This housing joins a robot's elbow drive to its forearm and carries four motors. Datum: the elbow axis, along x (left); y rearward, z up, in mm.

- Elbow reducer, entering from the left: seat at x 136, body 256, flange 302, sixteen M12 on a 278 circle.
- Its motor, 174 square: face at x 20, body to the right, pilot 114.3, four M12 on a 200 circle. A 60 x 80 x 8 shaft seal, seated at x 37, keeps the reducer's grease from it.
- Forearm: face at y −224, axis at x 0 and z 225, pilot 150, twelve M10 on a 228 circle, every 30° from 15° above level, but for the lowest two, which stand 28° either side of straight down to clear the keel. The foot of its keel bears on the same face, x −58 to 70 and z 8 to 105.
- Three wrist motors, 130 square and 186 long: faces at y −138, bodies rearward, pilot 110, four M8 on a 145 circle. Each stands 102 from the forearm axis, at any angle, and drives one of three 128 mm wheels on that axis.
- Peak torque about the elbow 13,200 N m; end-stop blows of 200 kN at 178 mm radius.
- The upper arm's stop lug strikes two soft pads, 40 square and 25 thick, each on two M6 at x 152 and 172. Their struck faces stand at 113° and 193° about the elbow axis, counted from rearward through up; the lug swings from one to the other by way of 0°, not 180°.
- Hose bracket: on top at z 362, four M8 (x ±22 at y −203, x ±10 at y −155). Harness hood: face at x 135, two M6 at y −197 and −171, z 166. Lead saddle: at z 154, two M6 at x 59 and 121, y 0.
- The gear room holds grease.
- Yearly need: 1,500.

The main puzzle is where the wrist motors go. Seen from behind the forearm axis, I put them upper left, upper right and lower right. The lower right one clears the elbow motor by 4 mm (its underside is at z 91, the other's top at 87). The lower left quarter has no motor, because the wall round the elbow reducer stands 152 mm high there.

A ring for the reducer and an 86 mm long gear case share one ductile iron sand casting. A hollow chin and ribs tie them together, and the chin's front end, with a short round strut at its right edge, gives the forearm a second place to bear on, below its flange. Iron suits the stop blows: a rib round the ring carries a seat for a soft pad at each end.

Seats are bored after casting, with 3 mm of stock on faces. The forearm's and wrist motors' bores have a corner groove for an O-ring, which keeps the grease in at the bores. Seven tapped holes, three of the wrist motors' and four of the forearm's, run into the gear room outside those rings, so their screws must go in with thread lock that seals.

The model, in CadQuery:

```python
"""Elbow housing."""

import math
import cadquery as cq

UP, DOWN, LEFT, RIGHT, FRONT, REAR = (0, 0, 1), (0, 0, -1), (1, 0, 0), (-1, 0, 0), (0, -1, 0), (0, 1, 0)
ACROSS = {UP: LEFT, DOWN: LEFT, LEFT: REAR, RIGHT: FRONT, FRONT: LEFT, REAR: RIGHT}
ORIGIN = cq.Location()


class Holes:
    def __init__(self, places, d, depth, kind):
        self.places, self.d, self.depth, self.kind = places, d, depth, kind


class Seat:
    def __init__(self, place, size, height, fit=False, sealed=False):
        self.place, self.size, self.height, self.fit, self.sealed = place, size, height, fit, sealed


class Motor:
    def __init__(self, square, pilot, pcd, screw):
        self.square, self.pilot, self.pcd, self.screw = square, pilot, pcd, screw


class Reducer:
    def __init__(self, body, foot, pcd, count, screw):
        self.body, self.foot, self.pcd, self.count, self.screw = body, foot, pcd, count, screw


class Gear:
    def __init__(self, module, teeth):
        self.module, self.teeth = module, teeth


def shift(x, y, z=0):
    return cq.Location(cq.Vector(x, y, z))


def spin(axis, angle):
    return cq.Location((0, 0, 0), axis, angle)


def facing(way, x=0, y=0, z=0):
    """A place whose z looks that way."""
    return cq.Location(cq.Plane((x, y, z), ACROSS[way], way))


def spots(place, points):
    return [place * shift(*p) for p in points]


def polar(radius, angle):
    return radius * math.cos(math.radians(angle)), radius * math.sin(math.radians(angle))


def circle_of(place, pcd, count):
    """A bolt circle; it straddles the x axis."""
    return spots(place, [polar(pcd / 2, (180 + 360 * k) / count) for k in range(count)])


def lifted(places, height):
    return [p * shift(0, 0, height) for p in places]


def turned_over(places):
    return [p * spin((1, 0, 0), 180) for p in places]


def both_sides(half):
    return half + [(-x, y) for x, y in reversed(half)]


PITCH = {3: 0.5, 4: 0.7, 5: 0.8, 6: 1, 8: 1.25, 10: 1.5, 12: 1.75, 16: 2, 20: 2.5, 24: 3}
TAP_DRILL = {3: 2.5, 4: 3.3, 5: 4.2, 6: 5, 8: 6.8, 10: 8.5, 12: 10.2, 16: 14, 20: 17.5, 24: 21}
DRILL_POINT, TAP_RUN_OUT = 0.3, 2.5  # in diameters and in pitches
STOCK, BORE_STOCK = 3, 5  # on cast faces, and on the diameter of cored bores
LEAD_IN = 0.8
PILOT_GROOVE = 2.1
ELBOW_UP = 225
FOREARM_JOINT = 224  # ahead of J3
STOPS = {"J3": (-80, 182)}
J3_PAD = (40, 40)
PAD_THICK = 25
MAIN_MOTOR = Motor(174, 114.3, 200, 12)
WRIST_MOTOR = Motor(130, 110, 145, 8)
MOTOR_PILOT_HIGH = 5
J3R = Reducer(256, 75, 278, 16, 12)
REDUCER_SPIGOT = 14
CAST_RELIEF = 1  # behind its seat, a reducer's room is cast so much wider than the seat
SHORT_PINION = Gear(2, 40)
J4_WHEEL = Gear(2, 62)
INPUT_SEAL_OD = 80
INPUT_SEAL_FLOOR = 17
INPUT_CORED, INPUT_LIP = INPUT_SEAL_OD - BORE_STOCK, 63


def case_circle(r, place, depth):
    return circle_of(place * shift(0, 0, -depth), r.pcd, r.count)


def pad_seat(x, radius, angle, way):
    """About an axis along x: where a stop pad lies whose face is radial at that angle, and looks up or down the angles."""
    return spin((1, 0, 0), angle) * facing(way, x, radius) * shift(0, 0, -PAD_THICK)


def pad_threads(size, seats):
    points = [(side * (size[0] / 2 - 10), 0) for side in (1, -1)]
    return Holes([p for seat in seats for p in spots(seat, points)], 6, 12, "tap")


def bore_seat(mouth, d, depth, sealed=False):
    return Seat(mouth * shift(0, 0, -depth), d, depth, True, sealed)


def motor_seats(m, place, sealed=False):
    pad = m.square + 4
    return [Seat(place, (pad, pad), STOCK), bore_seat(place, m.pilot, MOTOR_PILOT_HIGH + 1, sealed)]


SADDLE_SCREWS = [(31, 0), (-31, 0)]
J3_FACE = facing(LEFT, 136 + J3R.foot)
J3_STOP_FACES, J3_STOP_FROM = (-87, -69), 156  # angles of the two faces of the upper arm's stop lug, and its inner radius; the faces are radial, so that they lie flat on this housing's pads
J3_MOTOR = facing(RIGHT, 20) * spin((0, 0, 1), 90)
ELBOW_RING = [(INPUT_CORED, 17), (250, 17), (304, 44), (304, 139), (J3R.body - BORE_STOCK, 139), (J3R.body - BORE_STOCK, 122), (J3R.body + CAST_RELIEF, 121),
              (J3R.body + CAST_RELIEF, 56), (232, 50), (INPUT_LIP, 50), (INPUT_LIP, 43), (INPUT_CORED, 43)]
GEAR_CASE = facing(FRONT, 0, -138, ELBOW_UP)  # the wrist motors' face; z runs forward
CASE_LONG, MOTOR_PLATE, CASE_REAR_WALL, CASE_PILOT = 86, 20, 10.5, 150
ROOT_SCREWS = both_sides([polar(114, a) for a in (-62, -45, -15, 15, 45, 75)])  # a straight driver passes beside the keel
WRIST_CENTRES = SHORT_PINION.module * (SHORT_PINION.teeth + J4_WHEEL.teeth) / 2
WRIST_MOTOR_AT = [polar(WRIST_CENTRES, a) for a in (42.5, 137.5, 222.5)]  # J4, J5, J6
WRIST_MOTORS = turned_over(spots(GEAR_CASE, WRIST_MOTOR_AT))
CASE_BODY = [(0, 1), (200, 1), (200, 20), (216, 20), (216, 52), (252, 60), (252, CASE_LONG + STOCK), (0, CASE_LONG + STOCK)]
CASE_LOBE, LOBE_ROOM = [(0, 10), (124, 10), (124, 44), (110, 48), (110, 78), (0, 78)], (92, 69)
CHIN, CHIN_X = [(-102, 50), (-98, -57), (-128, -92), (-197, -10), (-227, 8), (-227, 132), (-145, 132), (-140, 84)], (-58, 134)
CHIN_ROOM, CHIN_ROOM_X = [(-90, 36), (-90, -44), (-126, -64), (-206, 22), (-206, 96), (-160, 96), (-150, 66)], (-42, 14)
CHIN_POCKET, CHIN_POCKET_X = [(-156, -28), (-208, 22), (-208, 106), (-150, 106), (-145, 60), (-156, 20)], (36, 96)
CHIN_WINDOW, CHIN_WINDOW_D = facing(LEFT, CHIN_ROOM_X[1], -182, 66), 40  # joins the two rooms' cores
ELBOW_RIB, ELBOW_RIBS_X = [(-40, 140), (-142, 190), (-200, 190), (-200, 110), (-125, 60)], [(44, 62), (114, 134)]
CHIN_BOSSES = [(-116, 20), (-155, -23), (-112, -62)]
CHIN_FEET = [(-36, -134), (36, -128)]
CASE_BOSSES, CASE_BAR = [(-180, 282), (-180, 142)], (-126, -90, -192, -168, 170, 252)
PAD_BRIDGE = (-148, -116, -170, -141, 188, 262)  # between the two right-hand motors' pads
J3_PAD_SEATS = [pad_seat(162, 178, face + stop, way) for face, stop, way in zip(J3_STOP_FACES, STOPS["J3"], (UP, DOWN))]
STOP_RIB = [(290, 104), (382, 104), (382, 182), (2 * J3_STOP_FROM, 182), (2 * J3_STOP_FROM, 134), (290, 134)]
STOP_RIB_END = (-36, J3_PAD[0] / 2, -J3_PAD[1] / 2, J3_PAD[1] / 2, -14, 0)
CHIN_RIB, CHIN_RIB_X = [(-197, -10), (-193, -44), (-150, -96), (-100, -122), (-90, -90), (-140, -10)], (104, 134)
LEAD_SADDLE, LEAD_PAD = shift(90, 0, 154), (80, 30, 10)  # holds the motors' leads inboard of the upper arm's swing
STRUT_D, STRUT = 38, [(-54, -174, 6), (-54, -FOREARM_JOINT, 36)]
TOP_PAD, HOOD_PAD = (-56, 56, -214, -144, 300, 362 + STOCK), (100, 135 + STOCK, -208, -160, 140, 192)
BRACKET = shift(0, -179, 362)
BRACKET_SCREWS = both_sides([(22, -24), (10, 24)])
HOOD_FACE = facing(LEFT, 135, -184, 166)
HOOD_SCREWS = [(-13, 0), (13, 0)]
J3_OUTLET = spin((1, 0, 0), -22.5) * facing(REAR, 80, 152)  # the grease goes in at the far end of the reducer
CASE_INLET, CASE_OUTLET = facing(LEFT, 108, -178, 229), facing(RIGHT, CASE_BAR[0], -180, ELBOW_UP)
ELBOW_SEATS = [
    Seat(J3_FACE * shift(0, 0, -J3R.foot), 308, STOCK), bore_seat(J3_FACE * shift(0, 0, -J3R.foot), J3R.body, REDUCER_SPIGOT + 2),
    Seat(HOOD_FACE, (56, 60), 8), *motor_seats(MAIN_MOTOR, J3_MOTOR),
    bore_seat(J3_MOTOR * shift(0, 0, -MOTOR_PILOT_HIGH - 1), INPUT_SEAL_OD, INPUT_SEAL_FLOOR - MOTOR_PILOT_HIGH - 1),
    Seat(GEAR_CASE * shift(4, -47, CASE_LONG), (276, 362), STOCK), bore_seat(GEAR_CASE * shift(0, 0, CASE_LONG), CASE_PILOT, 8, sealed=True),
    *[s for p in WRIST_MOTORS for s in motor_seats(WRIST_MOTOR, p, True)], Seat(BRACKET, (122, 76), STOCK)]
ELBOW_HOLES = [
    Holes(case_circle(J3R, J3_FACE, J3R.foot), J3R.screw, 24, "tap"), Holes(circle_of(J3_MOTOR, MAIN_MOTOR.pcd, 4), MAIN_MOTOR.screw, 19, "tap"),
    Holes([h for p in WRIST_MOTORS for h in circle_of(p, WRIST_MOTOR.pcd, 4)], WRIST_MOTOR.screw, MOTOR_PLATE + 3, "tap"),
    Holes(spots(GEAR_CASE * shift(0, 0, CASE_LONG), ROOT_SCREWS), 10, 22, "tap"), Holes(spots(BRACKET, BRACKET_SCREWS), 8, 15, "tap"),
    Holes(spots(HOOD_FACE, HOOD_SCREWS) + spots(LEAD_SADDLE, SADDLE_SCREWS), 6, 12, "tap"), pad_threads(J3_PAD, J3_PAD_SEATS),
    Holes([J3_OUTLET], 6, 28, "port"), Holes([CASE_INLET], 6, 38, "port"), Holes([CASE_OUTLET], 6, 55, "port")]


def block(x0, x1, y0, y1, z0, z1, place=ORIGIN):
    return cq.Workplane(cq.Plane(place * shift(x0, y0, z0))).box(x1 - x0, y1 - y0, z1 - z0, centered=False)


def boss(places, d, height):
    return cq.Workplane("XY").pushPoints(places).cylinder(height, d / 2, centered=(True, True, False))


def web(points, span):
    """A (y, z) outline from one x to another."""
    return cq.Workplane("YZ", origin=(span[0], 0, 0)).polyline(points).close().extrude(span[1] - span[0])


def pad(place, size, height, corner):
    outline = cq.Sketch().rect(*size).vertices().fillet(corner)
    return cq.Workplane(cq.Plane(place)).placeSketch(outline).extrude(height)


def turn(profile, place=ORIGIN):
    """A (diameter, z) profile, turned about the place's z."""
    section = cq.Workplane(cq.Plane(place * spin((1, 0, 0), 90))).polyline([(d / 2, z) for d, z in profile]).close()
    return section.revolve(360, (0, 0, 0), (0, 1, 0))


def bar(start, end, d, beyond=0):
    way = cq.Vector(*end) - cq.Vector(*start)
    return cq.Solid.makeCylinder(d / 2, way.Length + beyond, cq.Vector(*start), way)


def beyond_plane(place):
    """All that lies above the place's xy plane."""
    return cq.Workplane(cq.Plane(place)).rect(1000, 1000).extrude(500)


def machine(body, seats):
    """Faces and pilot bores; each fit has a lead-in."""
    for s in seats:
        if isinstance(s.size, tuple):
            tool = pad(s.place, s.size, s.height, 10)
        elif s.fit:
            lead = PILOT_GROOVE if s.sealed else LEAD_IN
            tool = turn([(0, 0), (s.size, 0), (s.size, s.height - lead), (s.size + 2 * lead, s.height), (0, s.height)], s.place)
        else:
            tool = boss([s.place], s.size, s.height)
        body = body.cut(tool)
    return body


def hole_sizes(h):
    """The drill's diameter and depth, and the depth that is tapped."""
    if h.kind == "port":  # a grease way, tapped at its mouth
        return TAP_DRILL[h.d], h.depth, 12
    return TAP_DRILL[h.d], h.depth + TAP_RUN_OUT * PITCH[h.d], h.depth


def drill(body, holes):
    for h in holes:
        d, depth, finished = hole_sizes(h)
        point = DRILL_POINT * d
        tool = turn([(0, -depth - point), (d, -depth), (d, -finished), (h.d, -finished), (h.d, 0), (0, 0)]).val()
        body = body.cut(cq.Workplane("XY").newObject([tool.moved(p) for p in h.places]))
    return body


def elbow_housing_casting():
    elbow = turn(STOP_RIB, facing(LEFT))
    for seat in J3_PAD_SEATS:
        elbow = elbow.cut(beyond_plane(seat))
    for seat in J3_PAD_SEATS:
        elbow = elbow.union(block(*STOP_RIB_END, place=seat))
    # chin and ribs tie the J3 ring to the gear case
    elbow = (
        elbow.union(web(CHIN, CHIN_X))
        .union(web(CHIN_RIB, CHIN_RIB_X))
        .union(bar(STRUT[0], STRUT[1], STRUT_D, STRUT_D))
        .union(cq.Workplane("XY", origin=STRUT[0]).sphere(STRUT_D / 2 + 1))
        .cut(beyond_plane(GEAR_CASE * shift(0, 0, CASE_LONG + STOCK)))
    )
    for span in ELBOW_RIBS_X:
        elbow = elbow.union(web(ELBOW_RIB, span))
    elbow = (
        elbow.union(boss([facing(RIGHT, CHIN_X[0] + 5, y, z) for y, z in CHIN_BOSSES], 26, 13))
        .union(boss([facing(DOWN, x, y, -70) for x, y in CHIN_FEET], 20, 32))
        .cut(web(CHIN_ROOM, CHIN_ROOM_X))
        .cut(web(CHIN_POCKET, CHIN_POCKET_X))
        .cut(boss([CHIN_WINDOW], CHIN_WINDOW_D, CHIN_POCKET_X[0] - CHIN_ROOM_X[1]))
        .cut(boss([facing(LEFT, 40)], J3R.body, 120))
        .union(turn(ELBOW_RING, facing(LEFT)))
        .union(pad(LEAD_SADDLE * facing(DOWN), LEAD_PAD[:2], LEAD_PAD[2], 6))
    )
    # gear case with a lobe and a pad for each wrist motor
    elbow = elbow.union(turn(CASE_BODY, GEAR_CASE * spin((0, 0, 1), 90)))
    for place in spots(GEAR_CASE, WRIST_MOTOR_AT):
        elbow = (
            elbow.union(pad(place * shift(0, 0, -STOCK), (WRIST_MOTOR.square, WRIST_MOTOR.square), STOCK + 2, 12))
            .union(pad(place * shift(0, 0, 1), (WRIST_MOTOR.square + 4, WRIST_MOTOR.square + 4), MOTOR_PLATE - 1, 14))
            .union(turn(CASE_LOBE, place))
        )
    elbow = elbow.union(boss([facing(RIGHT, -100, y, z) for y, z in CASE_BOSSES], 36, -100 - PAD_BRIDGE[0]))
    for box in (PAD_BRIDGE, CASE_BAR, TOP_PAD, HOOD_PAD):
        elbow = elbow.union(block(*box))
    return (
        elbow.cut(boss([GEAR_CASE * shift(0, 0, CASE_REAR_WALL)], CASE_PILOT - BORE_STOCK, CASE_LONG))
        .cut(boss(lifted(spots(GEAR_CASE, WRIST_MOTOR_AT), -STOCK), LOBE_ROOM[0], LOBE_ROOM[1] + STOCK))
    )


elbow = elbow_housing_casting()
elbow = machine(elbow, ELBOW_SEATS)
elbow = drill(elbow, ELBOW_HOLES)

result = elbow
```
